On a pool robot, the outlet head turns round the pump's inlet. This part is the inlet ring: it carries the head sideways and keeps it from lifting off.

Zero is its seat on the dome, a recess 44.1 mm across round a 38.6 mm water opening. Three round lugs of the dome, 6.6 mm across and evenly spaced at radius 17.5, stand partly in this opening. Through each comes a 2.9 mm thread-forming screw from below, which reaches 7 mm above the seat. The head brings a PTFE bush with a 44.7 mm bore. Its flange, 53.5 mm across, has its top at 8.1 mm. The head needs 0.5 mm of lift. The impeller's blades, out to radius 22, sweep from 11.4 mm upward, and pump best with a wall close below them.

Water pressure lifts the head with 7.5 N and the jet pushes it sideways with 4 N. Somebody will also pick the robot up by its head: 30 N. Grains up to 0.18 mm get this far and mustn't jam it. 50,000 a year.

PTFE on acetal slides well in water, so the ring is acetal. It is injection moulded, parted under the flange, so no seam crosses the faces that the bush touches.

The skirt's radius is 22 mm at the top. That leaves 0.35 mm to the bush all round, about twice the largest grain.

The flange starts at 8.6 mm, which gives the head its 0.5 mm of lift. It is 2 mm thick and reaches radius 26.5, so it covers the bush's flange almost fully. Its top lies 0.8 mm under the blades and serves as the pump's lower wall. With 30 N acting 2.4 mm outside the skirt, the flange sees under 1 MPa.

The skirt is only 2.7 mm thick, too thin for a screw. So three bosses of 6.6 mm stand partly in the inlet. Their pilot holes are blind, 9.1 mm deep. The bosses cost some water area, but the screws stay clear of the blades.

The part in FreeCAD (millimetres):

```python
"""Retainer. The pump's inlet ring. The head turns on its skirt, and its flange keeps the head on.
Heights count from the pool's floor: the seat on the dome, the brief's zero, is at z = 138.5."""

import math
import FreeCAD as App
import Part
from FreeCAD import Vector

DRAFT = 0.6
PILOT = 2.45
BOSS = 6.6
DOME_TOP = 139.5
EYE_D = 38.6
JOURNAL_R = 22
RETAINER_R = 26.5
RETAINER_SCREW_R = 17.5
RETAINER_SUNK = 1
HEAD_WALL = 2.5
HEAD_FLOOR = 143.5
HEAD_LIFT = 0.5
BUSH_PROUD = 0.6  # above the head's floor
BUSH_TOP = HEAD_FLOOR + HEAD_WALL + BUSH_PROUD
RETAINER_UNDER = BUSH_TOP + HEAD_LIFT
RETAINER_TOP = RETAINER_UNDER + 2


def section(points):
    """A closed outline through (u, v) points; a third number rounds that square corner."""
    corners = []
    for i, p in enumerate(points):
        corner = Vector(p[0], 0, p[1])
        if len(p) == 3:
            before, after = points[i - 1], points[(i + 1) % len(points)]
            back = (Vector(before[0], 0, before[1]) - corner).normalize() * p[2]
            ahead = (Vector(after[0], 0, after[1]) - corner).normalize() * p[2]
            middle = corner + (back + ahead) * (1 - math.sqrt(0.5))
            corners.append((corner + back, middle, corner + ahead))
        else:
            corners.append((corner,))
    edges = []
    for i, corner in enumerate(corners):
        edges.append(Part.LineSegment(corners[i - 1][-1], corner[0]).toShape())
        if len(corner) == 3:
            edges.append(Part.Arc(*corner).toShape())
    return Part.Face(Part.Wire(edges))


def circle_of(radius, angles):
    return [(radius * math.cos(math.radians(a)), radius * math.sin(math.radians(a))) for a in angles]


def evenly(count, first=0):
    return [first + 360 * k / count for k in range(count)]


def post(d, z0, z1, x, y):
    """A round boss or core pin, d across at z0, which narrows by the draft toward z1."""
    length = abs(z1 - z0)
    tip = d / 2 - length * math.tan(math.radians(DRAFT))
    return Part.makeCone(d / 2, tip, length, Vector(x, y, z0), Vector(0, 0, 1 if z1 > z0 else -1))


RETAINER_SCREWS = circle_of(RETAINER_SCREW_R, evenly(3, 90))

eye, under, foot = EYE_D / 2, RETAINER_UNDER, DOME_TOP - RETAINER_SUNK
outline = section([(eye, foot), (JOURNAL_R - 0.4, foot), (JOURNAL_R - 0.1, foot + 0.3), (JOURNAL_R, under), (RETAINER_R, under), (RETAINER_R, RETAINER_TOP, 1), (eye - 0.2, RETAINER_TOP)])
retainer = outline.revolve(Vector(0, 0, 0), Vector(0, 0, 1), 360)
retainer = retainer.multiFuse([post(BOSS, RETAINER_TOP, foot, x, y) for x, y in RETAINER_SCREWS]).removeSplitter()
for x, y in RETAINER_SCREWS:
    retainer = retainer.cut(post(PILOT, foot, RETAINER_TOP - 1.5, x, y))

result = retainer
Part.show(result)
```
